- Anchors one end of a torsion spring that removes backlash from a height gauge's measuring gears. The other end sits in a loose gear below.
- Datum: the gear's upper face, on the common axis.
- Arbor: steel, 3.02 mm in diameter, from 0.1 to 2.8 mm. The part turns with it. A fixed plate begins at 2.9 mm.
- Spring: 0.4 mm wire, lying between 0.1 and 1.75 mm high, 8 mm inside when wound. Its upper leg points up at x = 0.6, y = -4.2 mm and ends at 2.74 mm.
- Torque: 5 N mm when wound.
- For assembly, a 1 mm pin must hold the part and the gear at the wound angle. The gear's hole for it is at x = -5.5, y = 0. Once the gears are in place on the gauge's rack, the pin is drawn out through a 2 mm hole in the fixed plate.
- Room: 18 mm across. One per gauge, 3,000 a year.

The spring has to sit under something that holds its leg, yet be free to tighten. So the part is a thin flange on a narrow sleeve, turned in brass C360 and drilled.

The sleeve is 5.5 mm across and 1.8 mm long. The wound coil, 8 mm inside, stays more than 1 mm clear of it all round. The flange begins at 1.9 mm, just above the coil, and is 0.9 mm thick. The whole length of 2.7 mm uses the arbor fully and leaves 0.1 mm to the plate.

The bore is 3 mm, pressed on the 3.02 mm arbor. It has to resist only 5 / 1.5 = 3.3 N at its surface.

A 0.7 mm hole takes the spring's leg. A 1 mm hole at 5.5 mm radius, outside the coil, lines up with the gear's when the spring is wound, so a pin dropped through both keeps the tension during assembly. The flange is 14 mm across, which leaves 1 mm of rim outside that hole.

CAD program (build123d, mm):

```python
"""Spring collet. z = 0 is the sleeve's lower end, 0.1 mm above the gear's upper face."""

from build123d import *

EDGE = 0.2
ARBOR_D = 3
COLLET, SETTING_D, SETTING_AT = [(5.5, 1.8), (14, 0.9)], 1, (-5.5, 0)  # the setting holes of collet and gear meet when the spring is wound
WIRE_R = 4.2
WIRE_ARC = 990
WIRE_BEND = 0.6
WIRE_HOLE = 0.7


def length(steps):
    return sum(l for _, l in steps)


def flank(steps, start=0, edge=EDGE):
    """The (radius, z) corners of a stepped round piece, its outer edges chamfered."""
    radii, z, points = [0, *(d / 2 for d, _ in steps), 0], start, []
    for before, r, after, (_, l) in zip(radii, radii[1:], radii[2:], steps):
        points += [(r - edge, z), (r, z + edge)] if r - before > edge else [(r, z)]
        z += l
        points += [(r, z - edge), (r - edge, z)] if r - after > edge else [(r, z)]
    return points


def section(points, plane=Plane.XZ):
    with BuildSketch(plane) as sketch:
        with BuildLine():
            Polyline(points, close=True)
        make_face()
    return sketch.sketch


def stepped(steps, start=0, edge=EDGE):
    return section([(0, start), *flank(steps, start, edge), (0, start + length(steps))])


def sleeve(steps, bore, start=0, edge=EDGE):
    with BuildPart() as part:
        revolve(stepped(steps, start, edge), Axis.Z)
        Hole(bore / 2)
    return part.part


UPPER_LEG = Vector(WIRE_R, WIRE_BEND).rotate(Axis.Z, WIRE_ARC)

with BuildPart() as part:
    add(sleeve(COLLET, ARBOR_D))
    with Locations(UPPER_LEG):
        Hole(WIRE_HOLE / 2)
    with Locations(SETTING_AT):
        Hole(SETTING_D / 2)

result = part.part
```
